The visible front of a cabinet leg, on three of the four legs. Heights are from its lower edge, depths from its front face at the toe.

- At the toe it covers a steel foot plate, 94 mm wide and 16 mm high, whose front edge is 3 mm behind the face.
- At the top, 498 mm up, it meets a sheet ledge, and its face there is 30 mm further back.
- Above 200 mm it must be upright, to match the fourth leg, which carries a flat control panel.
- Two steel side cheeks, 3 mm thick and 100 mm apart over their outer faces, are cut to follow it.
- The post behind carries the machine's weight; this part takes kicks and pallet trucks.
- 600 pieces yearly.

The face has to come forward 30 mm somewhere below 200 mm. I put the knee at 190 mm and the toe bend at 86 mm, so the slope runs over 104 mm and each bend is only 16°. The foot plate stays behind an upright toe.

It is one strip of 3 mm DC01, laser cut 100 mm wide and folded twice. Three strips welded together would put two seams across the most visible face. The inner bend radius is 3 mm, one thickness, which this soft sheet takes easily.

At 100 mm it covers the front edges of both cheeks, so the weld seams lie at the corners. The gauge equals that of the cheeks, which lets both edges melt evenly, and it stands up to knocks better than thin panel sheet. The leg is powder coated with the frame.

CAD program (build123d, mm):

```python
"""Leg front: y runs back and z up; the lower edge is at z = 60, and the front face at the toe at y = 2."""

from build123d import *

LEG_T = 3
FRAME_LOW = 60
APRON_Z = 558
LEG_W = 100
LEG_Y = 32
KNEE_Z, TOE_Z, TOE_Y = 250, 146, 2


def span(size):
    return -size / 2, size / 2


def inside_line(points, t):
    """The line that runs t to the left of a polyline."""
    runs = [(Vector(b) - Vector(a)).normalized() for a, b in zip(points, points[1:])]
    lefts = [Vector(-run.Y, run.X) for run in runs]
    return [Vector(p) + (a + b) * (t / (1 + a.dot(b))) for p, a, b in zip(points, lefts[:1] + lefts, lefts + lefts[-1:])]


def fold(points, t, plane, reach, radius=None):
    """Bent sheet, lying to the left of a polyline in the plane, between two distances along the plane's normal."""
    radius, inner = radius or t, inside_line(points, t)
    with BuildSketch(plane.offset(reach[0])) as section:
        with BuildLine():
            Polyline(*points, *reversed(inner), close=True)
        make_face()
        for before, at, after, twin in zip(points, points[1:], points[2:], inner[1:]):
            turns_left = (Vector(at) - Vector(before)).cross(Vector(after) - Vector(at)).Z > 0
            fillet(section.vertices().sort_by_distance(at)[0], radius + t * turns_left)
            fillet(section.vertices().sort_by_distance(twin)[0], radius + t * (not turns_left))
    extrude(section.sketch, reach[1] - reach[0], dir=plane.z_dir)


LEG_LINE = [(LEG_Y, APRON_Z), (LEG_Y, KNEE_Z), (TOE_Y, TOE_Z), (TOE_Y, FRAME_LOW)]

with BuildPart() as front:
    fold(LEG_LINE, LEG_T, Plane.YZ, span(LEG_W))

result = front.part
```
